- Stiffens the free edge of a clear roof pane on a machine enclosure. Two panes meet there with no frame bar beneath, and the view from above should stay open.
- Pane: acrylic, 10 mm thick, up to 1,143 x 1,968 mm. Its other three edges rest on steel tubes.
- The free edge spans 1,916 mm between the inner faces of two roof tubes.
- Below the free edge, the highest equipment is 103 mm under the pane.
- Load: the pane's own weight, about 27 kg, for years.
- The pane grows and shrinks with temperature, and the part must go with it.
- Four per machine, 120 a year.

Left free, a 10 mm acrylic strip across 1,916 mm would sag about 77 mm under its own weight. It needs depth, but a steel bar would block the view and grow differently with heat. So the rib is clear acrylic too, laser-cut from the same 10 mm sheet as the pane and bonded on edge beneath it. Laser cutting leaves stress in the edges, and adhesive would make them craze, so the rib is annealed at about 80 °C and cooled slowly before it is bonded.

It is 80 mm deep, which leaves 23 mm above the equipment. I assume that it carries half the pane and its own weight, 0.076 N/mm, and that 100 mm of pane works with it as a T-section. The edge then sags about 3 mm. Creep will add to that, so it is to be watched.

The length is 1,900 mm. That leaves 8 mm at each end, so the rib drops between the roof tubes and can expand. It has no holes, which would start cracks.

CAD program (CadQuery, mm):

```python
"""Pane rib."""

import cadquery as cq

PANE = 10
PANE_RIB = (1900, 80)  # a clear rib bonded under each pane's edge where two meet without a bar

result = cq.Workplane("XY").box(*PANE_RIB, PANE, centered=(True, False, False))
```
